A stainless post, 25 mm square with 2 mm walls, carries a spray boom at the end of a cart. It has to come off the frame for transport. Design one plate that serves at both fixing points.

Low down, the post stands on top of a 50 mm frame tube. Two M8 threads in the tube are 64 mm apart, and the post's centre is midway between them but 5.5 mm behind their line. Higher up, the post passes behind a second 50 mm tube, with two M8 threads 64 mm apart in its rear face, level with each other and centred on the post.

A pull on the raised boom tears at the upper fixing with up to 330 N. Spray runs down the post all day. The post's lower end is otherwise closed by your plate. 50 a year.

The post is stainless and will be TIG-welded to this plate, so I use 304 as well, 4 mm thick.

Width: the threads are 32 mm from the middle, and 14 mm more to each end makes 92 mm. Depth: at the foot, the post's rear face lies 18 mm behind the line of the threads. Half of 46 mm leaves 5 mm there for the weld, and 46 mm still fits on the 50 mm face of the upper tube.

The upper plate bends between post and bolts. Half of 330 N at 19.5 mm gives 3.2 Nm, or 26 MPa across the 46 mm.

The holes are 11 mm for M8, so that a post which isn't quite straight after welding still bolts on; washers cover the gap. An 8 mm hole in the middle opens into the post's bore at the foot, and lets hot air out during welding. At the upper place it does nothing, but one pattern serves both. Laser-cut, then passivated with the post.

CAD program (build123d, mm):

```python
"""Mast plate. One under the post and one on its front; the middle hole vents the post."""

from collections import namedtuple
from build123d import *

UP = (0, 0, 1)
SIDES = (1, -1)
ADD, CUT = Mode.ADD, Mode.SUBTRACT
Bore = namedtuple("Bore", "at way d depth pitch sink", defaults=(0, 0))  # a pitch makes it a thread; sink: a countersink's diameter
CLEAR = {3: 3.2, 4: 4.5, 5: 5.5, 6: 6.6, 8: 9, 10: 11, 12: 13.5, 16: 17.5}  # ISO 273
MAST_PLATE_T = 4
MAST_SCREW_X = 32
MAST_PLATE = (92, 46)


def facing(at, way, x=None):
    return Location(Plane(at, x_dir=x, z_dir=way))


def peg(at, way, d, length, mode=ADD):
    with Locations(facing(at, way)):
        Cylinder(d / 2, length, align=(Align.CENTER, Align.CENTER, Align.MIN), mode=mode)


def bores(holes):
    for hole in holes:
        peg(hole.at, hole.way, hole.d, hole.depth, CUT)
        if hole.sink:
            with Locations(facing(hole.at, hole.way)):
                Cone(hole.sink / 2, 0, hole.sink / 2, align=(Align.CENTER, Align.CENTER, Align.MIN), mode=CUT)


def outline(points, plane=Plane.XY):
    """A sketch through (u, v) corners; a third number rounds that corner."""
    turn = sum(p[0] * q[1] - p[1] * q[0] for p, q in zip(points, [*points[1:], points[0]]))
    with BuildSketch(plane) as shape:
        Polygon(*[p[:2] for p in (points if turn > 0 else points[::-1])], align=None)
        for u, v, r in (p for p in points if len(p) > 2):
            fillet(shape.vertices().sort_by_distance((u, v, 0))[0], r)
    return shape.sketch


def plate(points, t, holes=()):
    with BuildPart() as piece:
        extrude(outline(points), t)
        bores(holes)
    return piece.part


def rectangle(u0, u1, v0, v1, *r):
    return [(u0, v0, *r), (u1, v0, *r), (u1, v1, *r), (u0, v1, *r)]


def centred(a, b, *r):
    return rectangle(-a / 2, a / 2, -b / 2, b / 2, *r)


holes = [Bore((s * MAST_SCREW_X, 0, 0), UP, CLEAR[10], MAST_PLATE_T) for s in SIDES] + [Bore((0, 0, 0), UP, 8, MAST_PLATE_T)]

result = plate(centred(*MAST_PLATE, 5), MAST_PLATE_T, holes)
```
